Background: the rear of a small servo motor houses its amplifier board. The cover slides on from behind, over parts already in place, and takes the amplifier's heat. Positions in mm from the shaft's axis and the cover's front face, seen from behind.

Requirements:
- Bridge 29.5 between the motor body and an end plate, both 42 wide, from −21 to 37.5 in height, corners R6.
- Let four M2.5 screws pass from end plate to body at (±17.2, 33.4) and (±9, −17.7).
- Clear a bearing carrier 37.5 wide that reaches 18.75 above and below the axis. A notch in the middle of its lower edge, 24.4 wide and open below, reaches up to −13.5, with upper corners R3.2.
- Clear an upright board 37.2 wide from −13.7 to 30, then 26.8 wide up to 34.5.
- Take heat from an aluminium bar 43.6 long, centred 8.25 up on the left. Four M3 countersunk screws draw it to the wall, 7 behind the front face at heights −11.1, 1.8, 14.7 and 27.6. Heads must lie flush, as motors stand side by side.
- Dry room, 40 °C.
- 1,500 a year.

The cover slides on over the parts from behind, so it can be an open tube of constant section: 6063-T6 extruded, sawn and faced to 29.5, then anodised. The alloy conducts the bar's heat well.

Walls of 2 mm leave 38 mm inside, 0.25 a side round the carrier. They also give the M3 countersinks enough depth: the cone ends 1.45 deep and leaves 0.55 of straight hole under the flush head.

The long screws run in 3 mm holes through bosses that are part of the section. The upper two fill the corners above 30.55, just over the board's shoulders. The lower two rise from the floor to −14.85, within the carrier's notch and under the board's bottom edge. Between them the left wall stays flat over the bar's whole length, so that the bar lies fully against it.

The front mouth has a 0.6 chamfer inside, because the cover has to find its way over carrier, board and bar. The outer edges are broken by 0.2.

The part in build123d (millimetres):

```python
"""Rear cover."""

from build123d import *

WIDTH, HEIGHT, CORNER = 42, 58.5, 6
HALF = WIDTH / 2  # also the height of the shaft
TOP = HEIGHT - HALF
MIDDLE = HEIGHT / 2 - HALF
FLANGE_L = 14.5
BODY_L = 50.5
COVER_L = 29.5
COVER_X = FLANGE_L + BODY_L
SEAM = 0.2  # edge break where the sections meet
WALL = 2
WIDE_LEAD_IN = 0.6
INSIDE, INSIDE_R = HALF - WALL, 3
M2_5 = 2.5
M3 = 3
CLEAR = {M2_5: 3, M3: 3.4}
CONE_D = {M2_5: 5.5, M3: 6.3}
SINK_D = {M2_5: 4.8, M3: 5.6}  # a stepped sink that closes round the head
SIDE_X = 72
SIDE_PITCH = 12.9
SIDE_V = [MIDDLE + (k - 1.5) * SIDE_PITCH for k in range(4)]
UPPER_PORT, LOWER_PORT, PORT_R, PORT_BLEND = (17.2, 33.4), (9, -17.7), 2.85, 0.4  # bosses of the cover screws
PORTS = [(side * u, v) for u, v in (UPPER_PORT, LOWER_PORT) for side in (-1, 1)]


def rounded_outline(corners):
    """A face through corners (u, v, radius)."""
    with BuildSketch() as outline:
        with BuildLine():
            Polyline([c[:2] for c in corners], close=True)
        make_face()
        for u, v, radius in corners:
            if radius:
                fillet(outline.vertices().sort_by_distance((u, v, 0))[0], radius)
    return outline.sketch


def mirrored(half):
    """The corners of a symmetric outline, anticlockwise, from those of its +u half."""
    return half + [(-u, v, r) for u, v, r in half[::-1] if u]


def case_corners(top=TOP):
    return mirrored([(HALF, -HALF, CORNER), (HALF, top, CORNER)])


def roof_corners(roof, u):
    """The upper +u corner of a room, round the boss of a cover screw, which reaches in to u."""
    v = UPPER_PORT[1] - PORT_R
    return [(INSIDE, v, PORT_BLEND), (u, v, PORT_R - PORT_BLEND), (u, roof, PORT_BLEND)]


def cover_room_corners():
    u, v = LOWER_PORT[0], LOWER_PORT[1] + PORT_R
    boss = [(u - PORT_R, -INSIDE, PORT_BLEND), (u - PORT_R, v, PORT_R - 0.1), (u + PORT_R, v, PORT_R - 0.1), (u + PORT_R, -INSIDE, PORT_BLEND)]
    return mirrored(boss + [(INSIDE, -INSIDE, INSIDE_R)] + roof_corners(TOP - WALL, UPPER_PORT[0] - PORT_R))


def stepped_sink(d, depth):
    """The room for a countersunk screw that lies flush with z = 0."""
    rim, hole, cone = SINK_D[d] / 2, CLEAR[d] / 2, CONE_D[d] / 2
    with BuildPart() as room:
        with BuildSketch(Plane.XZ):
            Polygon((0, 0), (0, -depth), (hole, -depth), (hole, hole - cone), (rim, rim - cone), (rim, 0), align=None)
        revolve(axis=Axis.Z)
    return room.part


def cover_section():
    with BuildSketch() as section:
        add(rounded_outline(case_corners()))
        add(rounded_outline(cover_room_corners()), mode=Mode.SUBTRACT)
        with Locations(*PORTS):
            Circle(CLEAR[M2_5] / 2, mode=Mode.SUBTRACT)
    return section.sketch


with BuildPart() as cover:
    extrude(cover_section(), amount=COVER_L)
    front, rear = cover.faces().sort_by(Axis.Z)[0], cover.faces().sort_by(Axis.Z)[-1]
    chamfer(front.outer_wire().edges() + rear.outer_wire().edges(), SEAM)
    mouth = cover.faces().sort_by(Axis.Z)[0].inner_wires().sort_by(SortBy.LENGTH)[-1]
    chamfer(mouth.edges(), WIDE_LEAD_IN)
    with Locations(*[Plane(origin=(-HALF, v, SIDE_X - COVER_X), z_dir=(-1, 0, 0)) for v in SIDE_V]):
        add(stepped_sink(M3, WALL), mode=Mode.SUBTRACT)

result = cover.part
```
